On top of a mapping drone, a satellite antenna stands on a short neck. A base is needed between the neck and the roof, with room inside for spare cable.

Datum: middle of the roof's top face; x aft, y right; mm.
- Roof: flat for 45 fore and aft and 40 to each side, 1.3 thick. Tapping screws of 2.2 mm come up through it at (±17, ±17), and cables through a 14 mm hole in the middle.
- Neck: flat foot 32 across, held by two 2.2 mm tapping screws driven up from inside the base at (0, ±11).
- One antenna cable runs straight up. Two thin leads need a loop each, about 26 across, so that the roof can be lifted off before they are unplugged.
- A knock of 20 N may hit the antenna 80 above the neck's foot.
- Sun, dew, 0 to 50 °C.
- 120 a year.

The base is a hollow box that spreads a knock on the antenna into the roof. I print it in ASA, which stands sun, upside down on its top face. The walls then lean out by only 25° and need no support.

It is a pyramid 20 mm high, 51 mm square at the foot and 32 at the top, where it meets the neck. The wide foot helps: 20 N at 100 mm above the roof is 2,000 N mm, and over the 42.5 mm from one edge to the far pair of screws that is about 24 N a screw.

The top is 1.5 mm thick, and so are the walls, measured level, which leaves room for the loops. Four corner bosses have 1.8 mm pilot holes, 7 deep, so the roof's screws stay out of sight. The top has a 14 mm hole for the cables and two of 2.7 mm for the neck's screws, which are driven through the open foot before the base goes on. The outer corners are cut by 2.5 mm.

CAD program (CadQuery, mm):

```python
"""Turret."""

import cadquery as cq

M2_5_CLEAR = 2.7
COAX_HOLE_D = 14
TURRET_FOOT, TURRET_TOP, TURRET_H, TURRET_CORNER = 51, 32, 20, 2.5
TURRET_WALL, TURRET_SCREW, NECK_SCREW_Y = 1.5, 17, 11
TAPPING_PILOT = 1.8


def turret_body(inset=0):
    foot, top = (
        cq.Sketch()
        .rect(width - 2 * inset, width - 2 * inset)
        .vertices()
        .chamfer(TURRET_CORNER - inset / 2)
        for width in (TURRET_FOOT, TURRET_TOP)
    )
    return (
        cq.Workplane("XY")
        .placeSketch(foot, top.moved(cq.Location(cq.Vector(0, 0, TURRET_H))))
        .loft()
    )


bosses = (
    cq.Workplane("XY")
    .rarray(2 * (TURRET_SCREW + 2), 2 * (TURRET_SCREW + 2), 2, 2)
    .rect(10, 10)
    .extrude(TURRET_H)
)
room = (
    turret_body(TURRET_WALL)
    .intersect(
        cq.Workplane("XY")
        .rect(2 * TURRET_FOOT, 2 * TURRET_FOOT)
        .extrude(TURRET_H - TURRET_WALL)
    )
    .cut(bosses)  # corner bosses
)
turret = (
    turret_body()
    .cut(room)
    .faces("<Z")
    .workplane(origin=(0, 0, 0))
    .rarray(2 * TURRET_SCREW, 2 * TURRET_SCREW, 2, 2)
    .hole(TAPPING_PILOT, 7)
    .faces(">Z")
    .workplane(origin=(0, 0, TURRET_H))
    .hole(COAX_HOLE_D, 2 * TURRET_WALL)
    .faces(">Z")
    .workplane(origin=(0, 0, TURRET_H))
    .pushPoints([(0, -NECK_SCREW_Y), (0, NECK_SCREW_Y)])
    .hole(M2_5_CLEAR, 2 * TURRET_WALL)
)

result = turret
```
